- Joins the two bars of a robot's forearm so that they swing as one; only one of them is driven.
- The bars are 3 mm thick, with 26.6 mm between their inner faces.
- Each has a slot on its centreline, 5.3 mm along the bar and 3.3 mm across, 50.5 mm from the elbow.
- Free room along the forearm: 40 to 57 mm from the elbow; beyond that the gripper's servo swings through.
- The tie passes half the hand's weight across, as a twist of about 0.02 N m.
- It must sit without rattle. Pupils fit it by hand, without glue, and may take it out again.
- Required: 1,000 a year.

A plain tab with play would rattle, and a plain tab with none might crack a brittle bar. So each tab is split. It is 5.4 mm long for a 5.3 mm slot, and a 1.4 mm slit lets its two prongs close by that 0.1 mm and press outward. The slit is 7 mm deep: 3 mm through the tab and 4 mm on into the body, which gives the prongs more length to bend. Chamfers of 0.4 mm lead the tips in.

The body is 10 mm wide and 26.6 mm long, and its shoulders set the distance between the bars. The tabs stand out 3 mm and end flush with the bars' outer faces. A window of 3.5 x 10 mm lies in the middle.

It is laser-cut from 3 mm acrylic; the laser makes the narrow slit in the same pass.

CAD program (CadQuery, mm):

```python
"""Forearm tie."""

import cadquery as cq

T = 3  # black extruded acrylic
GAP = 0.2  # between two pieces that swing past each other, set by their pivot screw
PLAY = 0.3  # of a tab in its slot
SPLINE_TOP = 11.6
HORN_GAP = SPLINE_TOP - T  # ears to the piece that hangs under the horn
HALF = 23.5  # to the inside of the side and cross plates
TAB_L = 5
TIE_W = 10
TIE_WINDOW = (3.5, 10)
TIE_SLIT, TIE_GRIP = (1.4, 7), 0.1  # each tab is split, and springs into a slot so much shorter than itself
CRANK_Y = -HALF - T + HORN_GAP
PUSH_ROD_Y = CRANK_Y + T + GAP
LEFT_FOREARM_Y = PUSH_ROD_Y + T + GAP
DRIVEN_BAR_Y = -CRANK_Y - T
RIGHT_FOREARM_Y = DRIVEN_BAR_Y + T + GAP
TIE_L = RIGHT_FOREARM_Y - LEFT_FOREARM_Y - T

tabs = (
    cq.Workplane("XY")
    .rect(TAB_L + PLAY + TIE_GRIP, TIE_L + 2 * T)
    .extrude(T)
    .edges("|Z")
    .chamfer(0.4)
)
slits = (
    cq.Workplane("XY")
    .pushPoints([(0, -TIE_L / 2 - T), (0, TIE_L / 2 + T)])
    .slot2D(2 * TIE_SLIT[1], TIE_SLIT[0], 90)
    .extrude(T)
)
window = cq.Workplane("XY").rect(*TIE_WINDOW).extrude(T)

tie = (
    cq.Workplane("XY")
    .rect(TIE_W, TIE_L)
    .extrude(T)
    .union(tabs)
    .cut(slits)
    .cut(window)
)

result = tie
```
